Air enters the fog chamber of a disinfection robot through an opening in a shelf, 110 × 28 mm with 8 mm corners, right beside the liquid bath. This piece surrounds that opening and keeps slosh and condensate from running down into the fan's duct. Heights count from the shelf's top face. The liquid stands 27 mm below it, and the chamber's ceiling is 52 mm above. The bath's polypropylene flange lies on the shelf, 3 mm thick, with a 116 × 34 mm hole round the opening, and the joint to it must be watertight. The chamber's front wall almost touches one long side, so air can leave over the other three only. Further on it passes 970 mm² of throats. Chlorine and peroxide fog all round; 300 a year.

Watertight against a polypropylene flange means a weld, and a weld needs the same plastic, so this is PP. A plain collar does the job: a 3 mm strip, cut flat, bent hot round a form at four corners and welded where its ends meet. No mould is needed.

Inside it measures 110 × 28 mm with 8 mm corners, flush with the shelf's opening, and outside 116 × 34, which fills the hole in the flange. The seam lies in the middle of a long side, away from the bends.

Height is the real choice. At 35 mm the lip stands 62 mm above the liquid, and 17 mm stay free under the ceiling. Over the three open sides that gives (110 + 2 × 28) × 17, about 2,800 mm², nearly three times the throats. A taller collar would hold back more slosh, but would start to choke the air.

The model, in FreeCAD:

```python
"""Air stack. Stands in the basin's air window and keeps slosh and condensate out of the duct."""

import FreeCAD as App
import Part
from FreeCAD import Vector

WALL = 3
AIR_WINDOW = (110, 28, 8)
STACK_H = 35
SEAM = 0.2  # half the gap between the strip's ends, which the weld fills
STACK_X, STACK_Y = ((side + WALL) / 2 for side in AIR_WINDOW[:2])


def rounded_block(x, y, r):
    """Block of the stack's height, from -x to x and -y to y, with rounded upright edges."""
    block = Part.makeBox(2 * x, 2 * y, STACK_H, Vector(-x, -y, 0))
    return block.makeFillet(r, [e for e in block.Edges if e.BoundBox.ZLength > STACK_H / 2])


outside = rounded_block(STACK_X + WALL / 2, STACK_Y + WALL / 2, AIR_WINDOW[2] + WALL)
inside = rounded_block(STACK_X - WALL / 2, STACK_Y - WALL / 2, AIR_WINDOW[2])
seam = Part.makeBox(2 * SEAM, 2 * STACK_Y, STACK_H, Vector(-SEAM, -2 * STACK_Y, 0))

result = outside.cut(inside).cut(seam)
Part.show(result)
```
